The glass table of an optical measuring machine has a frame of four bars. This one closes it at front and rear. Datum: mid-length, centre of the top face; y runs along the bar.

Requirements:
- It fits between two side bars 1,110 mm apart. Their M8 x 30 screws enter its ends on the centre line, 13 and 47 mm down, and reach 14 mm in.
- A ledge with the glass's jacks sits on the inner face: M6, 25 mm either side of y = 0 and ±300, 40 mm down.
- The glass edge stands 2 mm off the inner face and is pushed into place at y ±350, 10 mm down.
- At the front a rail is held from above: M5 at y ±548, 10 mm outward of the centre line.
- At the rear a cover is held to the outer face: M4 at y ±140 and ±420, 6 mm down.
- A travelling lamp passes 64 mm below the top.
- The work's share, 125 N on the ledge, may bend it 0.05 mm.
- The same piece serves front and rear; 120 a year.

The lamp limits the depth to under 64 mm, so the bar is 60 deep. At 40 mm wide, I = 40 x 60³/12 = 720,000 mm⁴. A third of the load at each jack then bends it about 0.02 mm, even with the ends taken as free to turn.

The width also serves the front rail. Its M5 threads stand 10 mm off centre, and so pass beside the M8 threads that enter from the ends.

It is bright S235 flat, sawn to 1,110 mm. Bright stock is flat enough to carry the ledge as it comes, so no face is milled. All holes are drilled and tapped in a jig, those for the front and those for the rear, so there is one piece to stock.

The glass adjusters need only 15 mm of thread. The remaining 25 mm is opened to 8 mm, which lets a key through from outside. The bar is zinc-plated.

CAD program (build123d, mm):

```python
"""Cross bearer. The origin is the middle of the bar, 30 mm below the brief's datum; x points outward, away from the glass, and z up."""

import math
from collections import defaultdict, namedtuple
from functools import cache
from build123d import *

SIDES = (-1, 1)
UP = (0, 0, 1)
FORE = (1, 0, 0)
AFT = (-1, 0, 0)
SHEET = 1.5
LEAD_IN = 0.5
PITCH = {2.5: 0.45, 3: 0.5, 4: 0.7, 5: 0.8, 6: 1, 8: 1.25, 12: 1.75, 20: 2.5}
CLEARANCE = {2.5: 2.9, 3: 3.4, 4: 4.5, 5: 5.5, 6: 6.6, 8: 9}
COUNTERBORE = {2.5: 5, 3: 6, 4: 8, 5: 10, 6: 11, 8: 14}
DRILL_POINT = 140
DECK = 800
FRONT = 560
BED_L = 1350
SPACER = 15
CABINET_L = BED_L + 2 * (SPACER + SHEET)
BED_X = FRONT - CABINET_L / 2
GLASS_L, GLASS_W, TABLE_X, GLASS_GAP = 1006, 1106, -46, 2
GLASS_T = 25
STRIP_W, CROSS_STRIP_W, STRIP_T = 25, 40, 3
OPENING_L, OPENING_W = GLASS_L + 2 * GLASS_GAP, GLASS_W + 2 * GLASS_GAP
FRAME_X, FRAME_Y = OPENING_L / 2 + CROSS_STRIP_W, OPENING_W / 2 + STRIP_W
BEARER_H = 60
BEARER_Y, BEARER_TOP = FRAME_Y - STRIP_W / 2, DECK - STRIP_T
BEARER_MID = BEARER_TOP - BEARER_H / 2
LEDGE_H = 30
JACK_PITCH = 300
JACK_RISE = 3
SIDE_THREAD = 15
REAR_DECK_T = 2
FENCE_X = 489
FENCE_H = 15
FENCE_SCREW_Y = 548


def facing(at, z, x=None):
    """A place whose z axis points along z."""
    return Location(Plane(origin=at, z_dir=z, x_dir=x))


def row(count, pitch):
    return [(k - (count - 1) / 2) * pitch for k in range(count)]


def grid(a, b):
    return [(i * a / 2, j * b / 2) for i in SIDES for j in SIDES]


def size(span):
    return span[1] - span[0]


WORLD = Location()
STAND = Pos(BED_X, 0, 0)
HALF_TURNS = (Rot(0, 0, 0), Rot(0, 0, 180))
TABLE = Pos(TABLE_X, 0, 0)
BEARERS = [STAND * turn * Pos(0, BEARER_Y, BEARER_MID) for turn in HALF_TURNS]
CROSS_BEARERS = [TABLE * turn * Pos(FRAME_X - CROSS_STRIP_W / 2, 0, BEARER_MID) for turn in HALF_TURNS]
LEDGES = [TABLE * Rot(0, 0, 90 * k) * Pos((OPENING_L, OPENING_W)[k % 2] / 2, 0, DECK - GLASS_T - JACK_RISE) for k in range(4)]
Fastening = namedtuple("Fastening", "d length grip faces copies")
STANDARDS = {"Cap screw": "ISO4762 M", "Button screw": "ISO7380 M", "Set screw": "ISO4026 M", "Dowel": "ISO2338 "}
CAP, BUTTON_HEAD, SET, DOWEL = STANDARDS
FITTED = defaultdict(list)


def fastener_name(kind, d, length):
    return f"{kind} {'' if kind == DOWEL else 'M'}{d}x{length}" if kind in STANDARDS else kind


def fastening(kind, d, length, grip, frames, way, points):
    """A pattern of like screws. Each point lies on the tapped face; the head bears grip further along way."""
    faces = [frame * facing((*p, 0)[:3], way) for frame in (frames if isinstance(frames, list) else [frames]) for p in points]
    seats = FITTED[fastener_name(kind, d, length)]
    copies = [f"{fastener_name(kind, d, length)}-{len(seats) + k + 1}" for k in range(len(faces))]
    seats += [face * Pos(0, 0, grip - length * (kind == DOWEL)) for face in faces]
    return Fastening(d, length, grip, faces, copies)


FRAME_BOLTS = [fastening(CAP, 8, 30, 16, TABLE, (0, j, 0), [(x, j * OPENING_W / 2, BEARER_MID + z) for x, z in grid(OPENING_L + CROSS_STRIP_W, 34)]) for j in SIDES]
JACK_Y = row(3, JACK_PITCH)
LEDGE_SCREWS = [fastening(CAP, 6, 20, 8, at, AFT, [(0, y + step, -LEDGE_H / 2) for y in JACK_Y for step in row(2, 50)]) for at in LEDGES]
SIDE_SPOTS = [(along, 20) for along in row(2, 700)]  # two nylon tips bear on each edge of the glass
SIDE_SCREWS = [fastening("Side screw", 6, 20, 20 - SIDE_THREAD - GLASS_GAP, at, FORE, [(SIDE_THREAD - width / 2, y, z) for y, z in SIDE_SPOTS])
               for width, bars in ((STRIP_W, [at * Rot(0, 0, 90) for at in BEARERS]), (CROSS_STRIP_W, CROSS_BEARERS)) for at in bars]
FENCE_SCREWS = fastening(BUTTON_HEAD, 5, 25, FENCE_H + STRIP_T, WORLD, UP, [(FENCE_X, j * FENCE_SCREW_Y, BEARER_TOP) for j in SIDES])
REAR_DECK_SCREWS = fastening(BUTTON_HEAD, 4, 8, REAR_DECK_T, CROSS_BEARERS[1], FORE, [(CROSS_STRIP_W / 2, y, 24) for y in row(4, 280)])
CUT = Mode.SUBTRACT
HANGING = (Align.CENTER, Align.CENTER, Align.MAX)
Bore = namedtuple("Bore", "kind mouth d depth through")


def ends(span):
    """From and to; a plain number is a width about the middle."""
    return sorted(span) if isinstance(span, tuple) else (-span / 2, span / 2)


def rod(d, z, mode=Mode.ADD):
    with Locations((0, 0, ends(z)[1])):
        Cylinder(d / 2, size(ends(z)), align=HANGING, mode=mode)


def metal_under(part, face):
    """The stretches of metal along a hole's axis, as depths under its face."""
    axis = Axis(face.position, -Plane(face).z_dir)
    depths = sorted({round((p - axis.position).dot(axis.direction), 3) for p, _ in part.find_intersection_points(axis)})
    return list(zip(depths[::2], depths[1::2]))


def pilot(hole):
    """Diameter and full depth of the drill that goes ahead of a tap or reamer."""
    return (round(hole.d - PITCH[hole.d], 2), hole.depth + 2 * PITCH[hole.d]) if hole.kind == "tap" else (hole.d - 0.2, hole.depth)


def point_of(d):
    return d / 2 / math.tan(math.radians(DRILL_POINT / 2))


def holes(builder, places, clear=(), tapped=(), reamed=(), more=(), play=0):
    """Drills a piece for its fastenings: clearance holes, counterbored where the head lies in the metal, threads and dowel holes. The piece keeps their list."""
    part, found = builder.part, {}
    box = part.bounding_box()
    for kind, sets in (("clear", clear), ("tap", tapped), ("ream", reamed)):
        for f, face in ((f, at.inverse() * face) for at in (places if isinstance(places, list) else [places]) for f in sets for face in f.faces):
            if any(v < a - f.length or v > b + f.length for v, a, b in zip(face.position, box.min, box.max)):
                continue
            low, high = {"clear": (-f.grip, 0), "tap": (0, 0.5), "ream": (-f.grip, f.length - f.grip)}[kind]
            metal = [s for s in metal_under(part, face) if s[0] < high - 0.01 and s[1] > low + 0.01]
            if not metal:
                continue
            top, bottom, made = metal[0][0], metal[-1][1], []
            if kind == "clear":
                if top < low - 0.01:
                    made.append(Bore("sink", face * Pos(0, 0, -top), COUNTERBORE[f.d], low - top, False))
                made.append(Bore("clear", face * Pos(0, 0, -top), CLEARANCE[f.d] + play, bottom - top, True))
            elif kind == "tap":
                depth = math.ceil(f.length - f.grip + 1.5 * PITCH[f.d])
                through = depth + 2 * PITCH[f.d] + point_of(f.d) + 1 > bottom
                made.append(Bore("tap", face, f.d, bottom if through else depth, through))
            elif bottom > 0.01:
                made.append(Bore("ream", face, f.d, high, False))
            elif top > low - 0.01:
                made.append(Bore("ream", face * Pos(0, 0, -top), f.d, -top, True))
            else:
                made.append(Bore("ream", face * Rot(180, 0, 0), f.d, f.grip + 2, False))
            found[kind, tuple(round(v, 1) for v in face.position)] = made
    listed, alike = [*more, *(hole for made in found.values() for hole in made)], defaultdict(list)
    for hole in listed:
        alike[hole._replace(mouth=None)].append(hole.mouth)
    for hole, mouths in alike.items():
        with Locations(*mouths):
            rod(hole.d, (-hole.depth - 0.5 * hole.through, 0), CUT)
            if hole.kind in ("tap", "ream") and not hole.through:
                d, depth = pilot(hole)
                rod(d, (-depth, 0), CUT)
                with Locations((0, 0, -depth)):
                    Cone(0, d / 2, point_of(d), align=HANGING, mode=CUT)
            if hole.kind in ("seat", "ream"):
                Cone(hole.d / 2, hole.d / 2 + LEAD_IN, LEAD_IN, align=HANGING, mode=CUT)
    builder.part.holes = listed


def key_holes(at, screws, depth):
    """Lets a key reach screws whose thread begins depth inside the piece."""
    return [Bore("sink", at.inverse() * face * Pos(0, 0, depth), COUNTERBORE[4], depth, False) for face in screws]


@cache
def make_cross_bearer():  # drilled for both ends of the table
    with BuildPart() as p:
        Box(CROSS_STRIP_W, OPENING_W, BEARER_H)
        holes(p, CROSS_BEARERS, tapped=[FENCE_SCREWS, REAR_DECK_SCREWS, *FRAME_BOLTS, *LEDGE_SCREWS, *SIDE_SCREWS],
              more=key_holes(CROSS_BEARERS[0], SIDE_SCREWS[2].faces, CROSS_STRIP_W - SIDE_THREAD))
    return p.part


result = make_cross_bearer()
```
